- Holds a boat's propeller on its shaft and fairs off the hub behind it.
- Datum: the rear face of the propeller's inner bush, 42 mm in diameter. The surrounding hub, 58 mm in diameter, ends 0.5 mm ahead of it and must stay free to slip round the bush when a blade strikes, but must never come off.
- Shaft thread M16 x 2, reaching 22 mm behind the datum. The shaft's end, at 23 mm, has an M5 thread 14 mm deep for locking.
- 3 kN of thrust astern; 2,900 rpm in sea water.
- Divers and yard hands must undo it with an ordinary open spanner.
- 25 a year.

The face has two jobs. It must clamp the 42 mm bush, yet keep the hub from leaving. At 50 mm diameter it bears on the bush and overlaps the hub by 4 all round, with the 0.5 gap between them, so the hub can slip but not escape.

Behind the face the nut curves down to 12 mm over a total length of 47, so the water closes behind the hub. Two flats, 41 apart, are milled into the curve from 9 behind the face; the rim ahead of them stays round and full.

The M16 thread is 26 deep and uses all that the shaft offers. Astern thrust makes only 3,000 / 157 = 19 MPa in it. A 5.5 hole runs right through to the tip, where an M5 x 35 screw reaches about 11 mm into the shaft's end and locks the nut. It is turned from 316, for sea water.

The model, in build123d:

```python
"""Propeller nut. Z runs aft along the shaft's axis, and the datum, the bush's rear face, is at Z = 230."""

import math
from build123d import *

PORT, STARBOARD = -1, 1
SIDES = (PORT, STARBOARD)
CLEAR = {3: 3.4, 4: 4.5, 5: 5.5, 6: 6.6, 8: 9, 10: 11, 12: 13, 14: 15.5}  # clearance holes
CUT = Mode.SUBTRACT
PROP_NUT, NUT_FLATS, NUT_FLATS_Z = [(25, 230), (25, 239), (18, 260), (6, 277)], 41, 239


def outline_face(outline):
    groups = [[Vector(p) for p in item] if isinstance(item, list) else [Vector(item)] for item in outline]
    edges = [Edge.make_spline(group) for group in groups if len(group) > 1]
    edges += [Edge.make_line(a[-1], b[0]) for a, b in zip(groups, groups[1:] + groups[:1]) if (a[-1] - b[0]).length > 1e-6]
    face = Face(Wire(edges))
    return face if face.normal_at().Z > 0 else -face


def block(x, y, z, radius=0, mode=Mode.ADD):
    solid = Solid.make_box(x[1] - x[0], y[1] - y[0], z[1] - z[0], Plane((x[0], y[0], z[0])))
    add(solid.fillet(radius, solid.edges().filter_by(Axis.Z)) if radius else solid, mode=mode)


def span(size, middle=0):
    return middle - size / 2, middle + size / 2


def bosses(diameter, low, high, points=((0, 0),), plane=Plane.XY, mode=Mode.ADD):
    add([Solid.make_cylinder(diameter / 2, high - low, Plane(plane.from_local_coords((*p, low)), plane.x_dir, plane.z_dir)) for p in points], mode=mode)


def holes(diameter, low, high, points=((0, 0),), plane=Plane.XY):
    bosses(diameter, low, high, points, plane, CUT)


def spun(outline, plane=Plane.XY, mode=Mode.ADD):
    """Revolves a (radius, length) outline about the plane's Z."""
    revolve(plane.location * (Plane.XZ * outline_face(outline)), Axis(plane.origin, plane.z_dir), mode=mode)


def blind_thread(size, face, depth, points=((0, 0),), plane=Plane.XY):
    """Tapped holes that go this deep from a face, up or down, with the tap drill's run beyond."""
    drill, way = {5: 4.2, 6: 5, 8: 6.8, 16: 14}[size] / 2, math.copysign(1, depth)
    floor = depth + way * size / 2
    for p in points:
        spun([(0, 0), (size / 2, 0), (size / 2, depth), (drill, depth), (drill, floor), (0, floor + way * drill * math.tan(math.radians(31)))],
             Plane(plane.from_local_coords((*p, face)), plane.x_dir, plane.z_dir), CUT)


with BuildPart() as nut:
    with BuildSketch(Plane.XZ):
        with BuildLine():
            Polyline(PROP_NUT[-1], (0, PROP_NUT[-1][1]), (0, PROP_NUT[0][1]), *PROP_NUT[:2])
            ThreePointArc(*PROP_NUT[1:])
        make_face()
    revolve(axis=Axis.Z)
    blind_thread(16, PROP_NUT[0][1], 26)
    holes(CLEAR[5], PROP_NUT[0][1], PROP_NUT[-1][1])  # for the locking screw
    for side in SIDES:
        block(span(10, side * (NUT_FLATS / 2 + 5)), span(60), (NUT_FLATS_Z, PROP_NUT[-1][1]), mode=CUT)

result = nut.part
```
